A gripping head for concrete blocks hangs and turns under a slewing ring. This plate joins the two. Datum: the turning axis and the plate's top face.

- Ring above: flat from 520 to 640 mm diameter, twenty M16 screws from above on a 584 mm circle. It is levelled on four M12 jack screws on the same circle, then bedded on 6 mm of poured resin.
- Below: two welded hollow sections, 80 mm wide, centred 260 mm each side of the axis.
- A hose bundle about 315 mm across passes through the middle.
- A proximity switch 4 mm above the plate, at radius 368 mm, must see the positions 135°, 225° and 315°.
- At 225° a 40 mm square lug, at radius 440 mm, is welded on top and meets a buffer with 4.3 kN, 62 mm up.
- Hanging load 16 kN.
- No face wider than 500 mm can be machined.
- 30 a year.

The resin bed takes up the unevenness, so this can be plain laser-cut S235 plate with no machined face. I make it 25 mm thick, which gives the M16 screws about one and a half diameters of thread.

The disc is 640 mm across, like the ring's flat, with a 440 mm hole that clears the hoses and still leaves plate inside the bed. The twenty M16 holes are tapped in a jig. The four M12 jack holes sit at 45° and its quarter turns, midway between ring screws.

The switch's targets are cut in one piece with the disc. Two are 40 mm wide and reach radius 388. The third, at 225°, also carries the lug, so it is 80 mm wide and runs out to 464, with 20 mm beside the lug for fillet welds. The buffer's 4.3 kN bends it at the disc's edge with 19 MPa: 4.3 kN × 120 mm / 26 700 mm³. Acting 62 mm above the plate, it also twists it, with about 24 MPa of shear. The top is painted except under the bed.

The part in CadQuery (millimetres):

```python
"""Head plate."""

import cadquery as cq

CAP_INSET = 4
TURN_RANGE = 90
RING_SCREW = 16
RING_SCREWS = 20
OUTER_CIRCLE = 584
JACK_SCREW = 12
FLAG_R, FLAG_W, FLAG_ANGLE = 368, 40, 225  # flags for 0 and 90 degrees each way
STOP_R = 440
STOP_FLAG_W = 80  # the middle flag bears the buffer's blow, and has room for the lug's fillet welds
HEAD_PLATE_D, HEAD_PLATE_HOLE, HEAD_PLATE_T = 640, 440, 25

STOP_FLAG_L = STOP_R + FLAG_W / 2 + CAP_INSET

flags = (
    cq.Workplane("XY")
    .polarArray(FLAG_R - FLAG_W / 2, FLAG_ANGLE - TURN_RANGE, 360, 2)
    .rect(2 * FLAG_W, FLAG_W)
    .extrude(-HEAD_PLATE_T)
)

stop_flag = (
    cq.Workplane("XY")
    .transformed(rotate=(0, 0, FLAG_ANGLE))
    .center(STOP_FLAG_L / 2, 0)
    .rect(STOP_FLAG_L, STOP_FLAG_W)
    .extrude(-HEAD_PLATE_T)
)

plate = (
    cq.Workplane("XY")
    .circle(HEAD_PLATE_D / 2)
    .extrude(-HEAD_PLATE_T)
    .union(flags)
    .union(stop_flag)
    .faces(">Z")
    .workplane(origin=(0, 0, 0))
    .hole(HEAD_PLATE_HOLE)
    .polarArray(OUTER_CIRCLE / 2, 0, 360, RING_SCREWS)
    .hole(RING_SCREW)
    .polarArray(OUTER_CIRCLE / 2, 45, 360, 4)
    .hole(JACK_SCREW)
)

result = plate
```
